- Takes the tool-roll drive from a large hypoid wheel to a small bevel gear inside a robot's wrist.
- Datum: the wrist centre; sizes run outward along the shaft.
- Bevel gear: at 18.5 to 29, square bore 18 with corner radii of 4.5, pitch diameter 50. A 0.5 shim behind it sets the mesh.
- Needle bearing at 30 to 42 for a 25 mm shaft, without an inner ring. Its carrier ends at 42.
- Hypoid wheel: hub at 49 to 55, bore 24, with eight holes for M6 on a 36 circle. A 0.5 shim lies on its inner side. Its toothed rim, 66 across inside, reaches in to 42.3.
- Ball bearing at 62 to 76, bore 20, slid on by hand with retaining compound.
- The shaft enters its needle bearing from outside; the bevel gear follows from inside.
- Peak torque 90 Nm, at up to 83 rpm, in grease.
- Yearly need: 1,500.

The bevel gear overhangs its bearing, so bending matters as well as torque. At 90 Nm its teeth push with 90 / 0.021 = 4.3 kN, about 15 from the middle of the needles. That makes 64 Nm, or 42 MPa in the 25 journal. The 18 square carries the torque at about 74 MPa.

The square ends 0.5 inside the gear, so one M5 end screw clamps gear and shim against the journal's shoulder.

Between needles and hypoid wheel stands a flange 49 across and 6 thick, 0.5 clear of the bearing's carrier. Eight M6 threads go right through it. At 8 kN each they hold 8 × 8 × 0.12 × 18 = 138 Nm by friction. A 23.96 step centres the wheel. The last seat is 19.97, to leave room for the compound.

It is turned from 42CrMo4, with square and threads cut on the mill. The journal is hardened as the needles' track, and the bearing seats are ground.

The part in OpenSCAD (millimetres):

```openscad
// Cross shaft.

$fn = 96;
eps = 0.01;

SLIP = 0.04;
BOND = 0.03;
SHIM = 0.5;  // chosen from a set at assembly: one behind the bevel gear and one under the hypoid wheel set their meshes

WHEEL_SEAT = 49;
STUB_FROM = 62;
STUB_TO = 76;
HYPOID_SCREWS = [36, 8];  // pitch circle diameter, count
MITRE_FRONT = 18.5;
MITRE_BACK = 29;
MITRE_SQUARE = [18, 18, 4.5];  // width, height, corner radius

EDGE = 0.4;  // chamfer on the standing edges
WHEEL_FLANGE = WHEEL_SEAT - SHIM;
SQUARE_FROM = MITRE_FRONT + 0.5;  // set back, so that the gear is clamped
SHOULDER = MITRE_BACK + SHIM;
FLANGE_BACK = WHEEL_FLANGE - 6;

SQUARE_R = 22 / 2;
BODY_R = 25 / 2;
FLANGE_R = 49 / 2;
SEAT_R = (24 - SLIP) / 2;
STUB_R = (20 - BOND) / 2;

END_SCREW = 5;
END_SCREW_PITCH = 0.8;
END_SCREW_DEPTH = 14;
WHEEL_SCREW = 6;

module turned() {
    rotate_extrude()
        polygon([
            [0, SHOULDER],
            [BODY_R - EDGE, SHOULDER],
            [BODY_R, SHOULDER + EDGE],
            [BODY_R, FLANGE_BACK],
            [FLANGE_R - EDGE, FLANGE_BACK],
            [FLANGE_R, FLANGE_BACK + EDGE],
            [FLANGE_R, WHEEL_FLANGE - EDGE],
            [FLANGE_R - EDGE, WHEEL_FLANGE],
            [SEAT_R, WHEEL_FLANGE],
            [SEAT_R, STUB_FROM - EDGE],
            [SEAT_R - EDGE, STUB_FROM],
            [STUB_R, STUB_FROM],
            [STUB_R, STUB_TO - EDGE],
            [STUB_R - EDGE, STUB_TO],
            [0, STUB_TO]
        ]);
}

// Rounded square, with its corners chamfered at the free end
module drive_square() {
    r = MITRE_SQUARE[2];
    intersection() {
        translate([0, 0, SQUARE_FROM - 1])
            linear_extrude(SHOULDER - SQUARE_FROM + 2)
                offset(r = r)
                    square([MITRE_SQUARE[0] - 2 * r, MITRE_SQUARE[1] - 2 * r], center = true);
        rotate_extrude()
            polygon([
                [0, SQUARE_FROM],
                [SQUARE_R - EDGE, SQUARE_FROM],
                [SQUARE_R, SQUARE_FROM + EDGE],
                [SQUARE_R, SHOULDER + eps],
                [0, SHOULDER + eps]
            ]);
    }
}

// Thread with its pilot hole running two pitches beyond, upward from z = 0
module tapped(d, depth, pitch) {
    translate([0, 0, -eps])
        cylinder(d = d, h = depth + eps);
    cylinder(d = d - pitch, h = depth + 2 * pitch);
}

difference() {
    union() {
        turned();
        drive_square();
    }

    // End screw
    translate([0, 0, SQUARE_FROM])
        tapped(END_SCREW, END_SCREW_DEPTH, END_SCREW_PITCH);

    // Wheel screws
    for (k = [0 : HYPOID_SCREWS[1] - 1])
        rotate([0, 0, 360 * k / HYPOID_SCREWS[1]])
            translate([HYPOID_SCREWS[0] / 2, 0, FLANGE_BACK - eps])
                cylinder(d = WHEEL_SCREW, h = WHEEL_FLANGE - FLANGE_BACK + 2 * eps);
}
```
